- Job: let four bolts clamp a lifting column onto a hollow steel crossbar without squashing the bar.
- Crossbar: 69.85 mm high, 2 mm walls. At each bolt, a 16 mm hole goes through its top and bottom walls.
- Bolts: M10, at ±68 mm along the bar and ±28 mm across it from the column's centre.
- Above the bar lies a steel plate with 11 mm holes; below it, a washer 20 mm across. Both must bear on this part.
- Load: each bolt is tightened to about 15 kN. The overturning column pulls on it with up to 6 kN.
- The bar is welded and painted, for indoor use.
- 600 a year.

The bar's 2 mm walls would cave in under a tightened bolt, so the clamping force needs its own path from plate to washer. A plain tube as long as the bar is high, 69.85 mm, gives it.

Stock tube of 15.875 mm slips into the 16 mm holes. With a 2.3 mm wall the bore is 11.3 mm, which passes the M10 bolt freely. The section is 98 mm², so 15 kN makes 153 MPa, about two thirds of the yield of S235. That steel also welds readily to the bar.

The tube is sawn to length and has no other feature. Length is the one size that matters: if it were short, the walls would take the load again.

CAD program (build123d, mm):

```python
"""Crush tube."""

import math
from build123d import *

RAIL_H = 69.85
CRUSH_D, CRUSH_WALL = 15.875, 2.3


def outline(points):
    """A face through corners (u, v) or (u, v, radius)."""
    face = Face(Wire.make_polygon([p[:2] for p in points]))
    for p in points:
        if len(p) > 2:
            face = face.fillet_2d(p[2], [min(face.vertices(), key=lambda v: math.dist((v.X, v.Y), p[:2]))])
    return face if face.normal_at().Z > 0 else -face


def chamfered(points):
    """The corners (radius, z) of a turned outline given as (diameter, z) or (diameter, z, chamfer)."""
    flat, out = [Vector(p[0] / 2, p[1]) for p in points], []
    for k, p in enumerate(points):
        near = (flat[k - 1], flat[(k + 1) % len(flat)])
        out += [flat[k] + (q - flat[k]).normalized() * p[2] for q in near] if len(p) > 2 else [flat[k]]
    return [(v.X, v.Y) for v in out]


def turned(points, mode=Mode.ADD):
    return revolve(Plane.XZ * outline(chamfered(points)), axis=Axis.Z, mode=mode)


def ring(inner, outer, z):
    return [(inner, z[0]), (outer, z[0]), (outer, z[1]), (inner, z[1])]


inner = CRUSH_D - 2 * CRUSH_WALL
outer = CRUSH_D
length = RAIL_H

with BuildPart() as washer:
    turned(ring(inner, outer, (0, length)))

result = washer.part
```
